Design the turning shell of a hub motor that is also the wheel's rim. There are six in a robot: 600 a year. Datum: the wheel's axis, z = 0 in the tyre's middle, +z outward.

- Tyre: seat 160 mm in diameter from z -21 to 21, and a 170 mm flange at its inner end.
- Magnet ring: 132 mm outside, z -10 to 10, bonded. It runs 0.6 mm from the stator.
- Bearing: 40 x 12 mm, z -27 to -15, its outer ring turning with the shell. A 30 x 7 mm shaft seal lies inward of it.
- A 58 mm plate at z -15 keeps the bearing in: three M3 on a 48 mm circle.
- Cover: a 132 mm spigot enters from z 21 to 15 with an O-ring, held by six M4 on a 146 mm circle.
- Windings reach z -14.5 out to radius 55. Fixed suspension begins at z -35.4.

Loads: 175 N on the wheel, 140 N sideways at 104 mm radius, 16 N m of torque. Rain and road salt.

One piece does three jobs here, rim, rotor housing and bearing seat, so the tyre and the magnets run true to the same axis. At 600 a year a die pays. The shell is cast in A356 and then turned, because a 0.6 mm air gap and a tight bearing seat cannot be left as cast.

The rim is 14 mm thick between the magnets' bore and the tyre's seat. The M4 threads need that: 5 mm of metal stays on each side of them. The bore steps in at z -10, which gives the magnet ring its stop.

A 5 mm web joins rim and hub. Its inner face lies at z -17, so the windings pass with 2.5 mm to spare. The bearing is seated in a bore of 39.98 mm, tight because its outer ring turns. The hub ends at z -34.5, about 1 mm short of the suspension, and leaves room for the seal. Powder coating, masked at the seats, keeps salt off.

The part in CadQuery (millimetres):

```python
"""Motor shell."""

import cadquery as cq

RIM_D = 160
RIM_W = 42
FLANGE_D = 170
FLANGE_T = 4
COVER_PCD = 146
COVER_SCREWS = 6
ROTOR_D = 132
STACK = 20
BEARING_W = 12
BEARING_Z = (-27, 16)  # inward end of each bearing's seat; the second seat is in the cover
BEARING_SEAT = 39.98
LIP_SEAL_D, LIP_SEAL_W, BOSS_D = 30, 7, 50
BRAKE_DRIVER_D = 58
BRAKE_DRIVER_PCD = 48

rim, half, bore, seat, seal, low = RIM_D / 2, RIM_W / 2, ROTOR_D / 2, BEARING_SEAT / 2, LIP_SEAL_D / 2, BEARING_Z[0]
back, end, face, boss = -half - FLANGE_T, low - LIP_SEAL_W - 0.5, low + BEARING_W, BRAKE_DRIVER_D / 2

# (radius, z)
shell_profile = [
    (seal + 0.4, end), (BOSS_D / 2 - 2, end), (boss, back + 3), (63, back + 3), (66, back + 1), (73, back + 1), (75, back),
    (FLANGE_D / 2 - 0.8, back), (FLANGE_D / 2, back + 0.8), (FLANGE_D / 2, -half), (rim, -half), (rim, half - 1), (rim - 1, half),
    (bore + 0.6, half), (bore, half - 1.5), (bore, -STACK / 2), (bore - 3, -STACK / 2), (bore - 5, face - 2),
    (boss + 2, face - 2), (boss, face), (seat + 0.5, face), (seat, face - 0.5), (seat, low), (seal, low), (seal, end + 1),
]
rounded = [(boss, back + 3), (bore - 5, face - 2), (boss + 2, face - 2)]


def is_rounded(edge):
    """Whether a circular edge lies at one of the rounded corners (radius, z)."""
    return edge.geomType() == "CIRCLE" and any(
        abs(edge.radius() - r) < 0.01 and abs(edge.Center().z - z) < 0.01 for r, z in rounded
    )


shell = (
    cq.Workplane("XZ")
    .polyline(shell_profile)
    .close()
    .revolve(360, (0, 0, 0), (0, 1, 0))
    .edges()
    .filter(is_rounded)
    .fillet(3)
)

# cover screws
shell = (
    shell.copyWorkplane(cq.Workplane("XY", origin=(0, 0, half)))
    .polarArray(COVER_PCD / 2, 0, 360, COVER_SCREWS)
    .hole(4, 11)
)

# brake driver screws
shell = (
    shell.copyWorkplane(cq.Workplane("XY", origin=(0, 0, face)))
    .polarArray(BRAKE_DRIVER_PCD / 2, 30, 360, 3)
    .hole(3, 7.5)
)

result = shell
```
